Design the sliding lid that closes an analyzer's loading port against light. Datum: the port's middle, x along the slide, y to the rear.

The port in the top plate is 28 mm in x and 130 mm in y. The lid runs beneath it in a milled aluminium track 3.4 mm high, and opens 45 mm toward +x. A pinion of module 0.8, 20°, 17 teeth and 3 mm width turns at x 10, y 86.8. It drives the lid at 30 mm/s with 15 N, 30 N at most. A guide rib on the track's floor, 3 mm wide and 1.4 mm high, lies along y 74.5. Sensors under the track must find a 6 × 2 mm magnet at x −4, y −72 when shut, and 45 mm further when open.

It runs without grease, and a hand may push it back. 700 a year.

Rack, guide and cover can be one moulding, and acetal slides dry on aluminium and makes good teeth.

The plate is 3 mm thick, with 0.2 mm of play above and below. At 36 mm wide and 158.8 mm long it laps the port by 4 mm at the sides and at least 13 mm at the ends.

The rack is cut in the rear edge. When the lid is open, the pinion meets it 35 mm left of the middle, beyond the plate's own edge. So a tail carries the teeth 24 mm further left, behind the port where it blocks nothing. At 30 N one tooth sees about 30 / (3 × 0.8 × 0.48) = 26 MPa.

A groove 3.3 mm wide takes the rib, close to the rack so that the drive's push hardly twists the lid. The magnet presses into a 5.85 mm pocket from below, and the track's floor keeps it from falling out.

The model, in CadQuery:

```python
"""Lid."""

import math
import cadquery as cq

PORT_Y = 194
LID_T = 3
LID_W = 36
LID_FRONT = -78
LID_REAR = 80
LID_TAIL = 24
MODULE = 0.8
PINION_TEETH = 17
BACKLASH = 0.06
PINION_R = MODULE * PINION_TEETH / 2
TOOTH_PITCH = math.pi * MODULE
LID_PINION = (10, PORT_Y + LID_REAR + PINION_R)
LID_MAGNET = (-4, -72)
LID_TAIL_W = 12
LID_RIB_Y, LID_RIB_W, LID_RIB_H = LID_REAR - 5.5, 3, 1.4  # the rib guides the lid in line with its rack


def rack_gaps(middles, line, height):
    """The gaps of a rack, whose pitch line lies at y = line and whose teeth point to +y."""
    half, lean = (TOOTH_PITCH / 2 + BACKLASH) / 2, MODULE * math.tan(math.radians(20))
    gap = (
        cq.Workplane("XY")
        .polyline([(-half + 1.25 * lean, -1.25 * MODULE), (half - 1.25 * lean, -1.25 * MODULE),
                   (half + 1.1 * lean, 1.1 * MODULE), (-half - 1.1 * lean, 1.1 * MODULE)])
        .close()
        .extrude(height)
    )
    return cq.Workplane("XY").pushPoints([(x, line) for x in middles]).eachpoint(gap.val())


LID_GAPS = [LID_PINION[0] + TOOTH_PITCH * k for k in range(-20, 3)]


def lid_blank():
    half, back = LID_W / 2, LID_REAR + MODULE
    return (
        cq.Workplane("XY")
        .polyline([(-half, LID_FRONT), (half, LID_FRONT), (half, back), (-half - LID_TAIL, back),
                   (-half - LID_TAIL, LID_REAR - LID_TAIL_W), (-half, LID_REAR - LID_TAIL_W)])
        .close()
        .extrude(LID_T)
        .edges("|Z")
        .fillet(2.6)
        .cut(rack_gaps(LID_GAPS[1:], LID_REAR, LID_T))
    )


# grips a 6 mm magnet, which the track's floor keeps from dropping out
magnet = cq.Workplane("XY").center(*LID_MAGNET).circle(5.85 / 2).extrude(2)

groove = (
    cq.Workplane("XY")
    .center(-LID_TAIL / 2, LID_RIB_Y)
    .rect(2 * LID_W + LID_TAIL, LID_RIB_W + 0.3)
    .extrude(LID_RIB_H + 0.1)
)

result = lid_blank().cut(magnet).cut(groove)
```
